Design the fork that carries a welding robot's wrist and houses its bend drive. Datum: the bend axis on the forearm's centre line; x runs back towards the elbow.

- Forearm tube: face at x = 304, spigot 96 × 3 mm, eight screws M6 on a 72 mm circle, 52 mm cable hole.
- Wrist: 80 mm wide; its tail swings at 94 mm radius. Bent fully up, its nose comes back to about x = 114. The nose widens to 90 mm, and is then 84 mm wide at x = 69, 57 mm above the centre line.
- Right: bend reducer, 63 mm body, 79 mm flange seated 51 mm off centre, six M4 on a 71 mm circle.
- Left: bearing trunnion, 44 mm, flange seated 55 mm off centre, four M4 on a 55 mm circle.
- Motor: x = 180, 40 mm square, 118 mm long, lying across; its plate sits 55 mm off centre on the right, with M4 screws 72 × 36 mm apart.
- Side covers: M4 at x = −48 on the centre line, and at x = 28 and 170, 48 mm above and below.
- Left cheek, outside: M4 for a cable clip at x = 80, 12 mm above the centre line, and M5 for an earth screw at x = 90, 32 mm below.

Sideways force at the bend axis, if the wrist is blocked: the waist's peak torque of 980 N m over the distance between the two axes. That is 2,140 N at 458 mm, with the robot at zero, and more nearer in: the forearm can rise until the bend axis crosses the waist's. Cables pass inside. 1,500 a year.

The fork must be hollow for motor and cables, and open at the front for the wrist. Sand casting in A356 does both with two cores, one for the motor room and one for the gap. Cheeks and root are then milled.

The gap is 84 mm wide, 2 mm clear of the wrist on each side. Its floor lies 119 mm behind the axis, 25 mm clear of the tail and about 5 mm clear of the nose when the wrist is bent fully up.

Plain cheeks would leave the nose no room at the sides. Bent fully up, it is as wide as the gap where it passes their upper inner edges, at x = 69, and would rub. Both edges are therefore milled back from x = 50 to 90 with a cutter that tapers 10° a side, by 2 mm at the top and running out about 11 mm down; the nose then has 2 mm on each side too.

Each cheek is 13 mm thick and, after draft, about 113 mm high. If each takes half of the 2,140 N as a free cantilever, the stress at the floor of the gap is 1,070 × 119 / (113 × 13² / 6) = 40 MPa, half of the 80 MPa or so at which A356 yields as cast. The relief for the nose takes less than 3% off a cheek's section modulus and ends at x = 90, where the stress is at most 31 MPa. With the bend axis about 230 mm from the waist's, the force doubles and the cheeks yield, and no thickness would do for every pose. From 458 mm inwards the controller must therefore lower the waist's torque limit in step with the distance, which holds the force at 2,140 N; the waist speeds up more slowly there. On the right, a 4 mm recess sets the reducer's flange at 51 mm and leaves 9 mm for its threads.

The motor room has walls of about 7 to 8 mm. The motor goes in through a window on the right, and its tail stands out through a larger one on the left. A cast bar inside takes the cable ties.

The model, in FreeCAD:

```python
"""Forearm fork. Here x runs forwards from above the elbow axis, and the bend axis lies at x = 600: the brief's x is 600 minus this one. Right is -y, and z is up."""

import math
import FreeCAD as App
import Part
from FreeCAD import Vector

FOREARM_LENGTH = 600
DRAFT, LEAD_IN = 1.5, 0.5
PITCH = {4: 0.7}
TUBE_TO = 296
TUBE_SPIGOT = 96
FORK_HALF, FORK_R, FORK_GAP, FORK_THROAT = 55, 58, 42, 481
FORK_ROWS = [(TUBE_TO, 57, 57, 56), (312, 56.5, 57, 50), (330, 55.5, 57, 38), (350, 54.6, 57.2, 26), (378, 54.2, 57.4, 18), (408, 54, 57.5, 16)]
COVER_FROM = 408
BEND_MOTOR_X = 420
BEND_SEAT = 51
BEND_BODY = 63
BEND_CASE = 79
TRUNNION_PILOT = 44
CLIP_X = 520

X, Y, Z = Vector(1, 0, 0), Vector(0, 1, 0), Vector(0, 0, 1)


def polar(r, angle):
    return r * math.cos(math.radians(angle)), r * math.sin(math.radians(angle))


def ring(count, circle, start=0.0):
    return [polar(circle / 2, start + 360 * k / count) for k in range(count)]


def grid(xs, ys):
    return [(x, y) for x in xs for y in ys]


def oblong(x0, x1, y0, y1, r):
    """A rectangle, as the circles of its corners."""
    return [(x1 - r, y0 + r, r), (x1 - r, y1 - r, r), (x0 + r, y1 - r, r), (x0 + r, y0 + r, r)]


def outline(circles, origin, across, up, grow=0.0):
    """The wire of a band laid anticlockwise round circles (x, y, r) of one radius."""
    following = [*circles[1:], circles[0]]
    normals = [math.atan2(q[1] - p[1], q[0] - p[0]) - math.pi / 2 for p, q in zip(circles, following)]

    def point(circle, angle):
        x, y, r = circle
        r += grow
        return origin + across * (x + r * math.cos(angle)) + up * (y + r * math.sin(angle))

    edges = []
    for k, circle in enumerate(circles):
        start, end = normals[k - 1], normals[k]
        middle = start + (end - start) % (2 * math.pi) / 2
        edges.append(Part.Arc(point(circle, start), point(circle, middle), point(circle, end)).toShape())
        edges.append(Part.LineSegment(point(circle, end), point(following[k], end)).toShape())
    return Part.Wire(edges)


def bore(d, depth, at, into):
    """A machined seat that enters at a point, with its lead-in."""
    mouth = Part.makeCone(d / 2 + LEAD_IN, d / 2, LEAD_IN, at, into)
    return mouth.fuse(Part.makeCylinder(d / 2, depth - LEAD_IN, at + into * LEAD_IN, into))


def through(d, depth, at, into, points):
    """Like holes right through a wall, on a pattern about a point of its face."""
    across = Y if into.x else X
    return [Part.makeCylinder(d / 2, depth, at + across * a + Z * b, into) for a, b in points]


def tapped(size, depth, at, into, points):
    """Like blind threads; depth is that of the full thread."""
    core = (size - PITCH[size]) / 2
    drilled = depth + 2 * PITCH[size]
    holes = []
    for a, b in points:
        mouth = at + X * a + Z * b
        thread = Part.makeCylinder(size / 2, depth, mouth, into)
        holes.append(thread.multiFuse([
            Part.makeCylinder(core, drilled - depth, mouth + into * depth, into),
            Part.makeCone(core, 0, 0.6 * core, mouth + into * drilled, into),
        ]))
    return holes


def zero_mark(at, into):
    """One of the two dots that face each other when an axis stands at zero; the encoder gives the angle within that turn of its motor."""
    return Part.makeCylinder(1.5, 1.5, at, into).fuse(Part.makeCone(1.5, 0, 0.9, at + into * 1.5, into))


CENTRE = [(0, 0)]
COVER_POINTS = [(48, 0), *grid((-170, -28), (-48, 48))]
COVER_DEPTH = math.ceil(25 - 17 + 1.5 * PITCH[4])
FORK_RIGHT, FORK_LEFT = Vector(FOREARM_LENGTH, -FORK_HALF, 0), Vector(FOREARM_LENGTH, FORK_HALF, 0)
FORK_SEAT, BEND_MOUNT = Vector(TUBE_TO + 3, 0, 0), Vector(FOREARM_LENGTH, -BEND_SEAT, 0)
BEND_PLATE_SEAT, CLIP_SEAT = Vector(BEND_MOTOR_X, -FORK_HALF, 0), Vector(CLIP_X, FORK_HALF, 0)
FORK_EARTH = Vector(CLIP_X - 10, FORK_HALF, -32)
FORK_SIDE = [(FOREARM_LENGTH, 0, FORK_R), (COVER_FROM, 0, FORK_R)]
FORK_WINDOWS = oblong(BEND_MOTOR_X - 29, BEND_MOTOR_X + 29, -25, 25, 6), oblong(368, 468, -37, 37, 26)
FORK_BAR = (356, -12)


def crowned(w, h, r):
    """A rounded section whose top and bottom fall away from the parting by the draft."""
    side = h - r - (w - r) * math.tan(math.radians(DRAFT))
    return [(0, r - h, r), (w - r, -side, r), (w - r, side, r), (0, h - r, r), (r - w, side, r), (r - w, -side, r)]


def fork_skin():
    arm = Part.makeLoft([outline(crowned(*sizes), X * x, Y, Z) for x, *sizes in FORK_ROWS], True, False, False, 8)
    # drafted both ways from the parting at y = 0
    slope = math.tan(math.radians(DRAFT))
    sides = [outline(FORK_SIDE, Y * y, X, Z, -abs(y) * slope) for y in (-FORK_HALF, 0, FORK_HALF)]
    return arm.fuse(Part.makeLoft(sides, True, True)).removeSplitter()


def fork_room():
    """Round the bend motor, with a window on each side."""
    rows = [(TUBE_TO + 18, 47, 50, 44), (356, 47, 50, 20), (FORK_THROAT - 7, 47, 50, 12)]
    room = Part.makeLoft([outline(oblong(-w, w, -h, h, r), X * x, Y, Z) for x, w, h, r in rows], True, True)
    posts = through(14, 2 * FORK_HALF, FORK_RIGHT, Y, COVER_POINTS)
    bar = through(10, 2 * FORK_HALF, Vector(0, -FORK_HALF, 0), Y, [FORK_BAR])  # the bar that the wrist cables are tied to
    room = room.cut(posts + bar)
    right = Part.Face(outline(FORK_WINDOWS[0], Y * -30, X, Z)).extrude(Y * -30)
    left = Part.Face(outline(FORK_WINDOWS[1], Y * 60, X, Z)).extrude(Y * -30)
    passage = Part.makeCylinder(26, 25, Vector(TUBE_TO - 5, 0, 0), X)
    return room.multiFuse([right, left, passage]).removeSplitter()


def fork_gap():
    circles = oblong(FORK_THROAT, FOREARM_LENGTH + 80, -FORK_GAP, FORK_GAP, 5)
    return Part.Face(outline(circles, Z * -80, X, Y)).extrude(Z * 160)


def nose_relief():
    """Off the cheeks' upper inner edges, for the wrist's nose when it is bent fully up. The rounded ends meet the edges at the brief's x = 50 and 90."""
    circles = oblong(FOREARM_LENGTH - 93, FOREARM_LENGTH - 47, -FORK_GAP - 2, FORK_GAP + 2, 8)
    top, depth = FORK_R - 1, 13
    floor = outline(circles, Z * (top - depth), X, Y, -depth * math.tan(math.radians(10)))
    return Part.makeLoft([floor, outline(circles, Z * top, X, Y)], True, True)


fork = fork_skin()
for tool in (fork_room(), fork_gap(), nose_relief()):
    fork = fork.cut(tool)

seats = [
    bore(TUBE_SPIGOT, 3, Vector(TUBE_TO, 0, 0), X),
    Part.makeCylinder((BEND_CASE + 1) / 2, 10, BEND_MOUNT, Y * -1),
    bore(BEND_BODY, 10, BEND_MOUNT, Y),
    bore(TRUNNION_PILOT, 14, FORK_LEFT, Y * -1),
]
for tool in seats:
    fork = fork.cut(tool)

fork_holes = [
    *through(6, 15, FORK_SEAT, X, ring(8, 72, 22.5)),  # fork screws
    *through(4, 8, BEND_PLATE_SEAT, Y, grid((-36, 36), (-18, 18))),  # bend plate screws
    *through(4, BEND_SEAT - FORK_GAP, BEND_MOUNT, Y, ring(6, 71, 30)),  # bend case screws
    *through(4, FORK_HALF - FORK_GAP, FORK_LEFT, Y * -1, ring(4, 55, 45)),  # trunnion screws
    *through(4, FORK_HALF - FORK_GAP, CLIP_SEAT, Y * -1, [(0, 12)]),  # clip screw
    *tapped(4, COVER_DEPTH, FORK_RIGHT, Y, COVER_POINTS),  # side cover screws
    *tapped(4, COVER_DEPTH, FORK_LEFT, Y * -1, COVER_POINTS),
    *through(5, FORK_HALF - FORK_GAP, FORK_EARTH, Y * -1, CENTRE),  # earth screw
    zero_mark(Vector(FOREARM_LENGTH, FORK_GAP + 4, FORK_R - 1.1), Z * -1),
]
fork = fork.cut(fork_holes)

result = fork.removeSplitter()
Part.show(result)
```
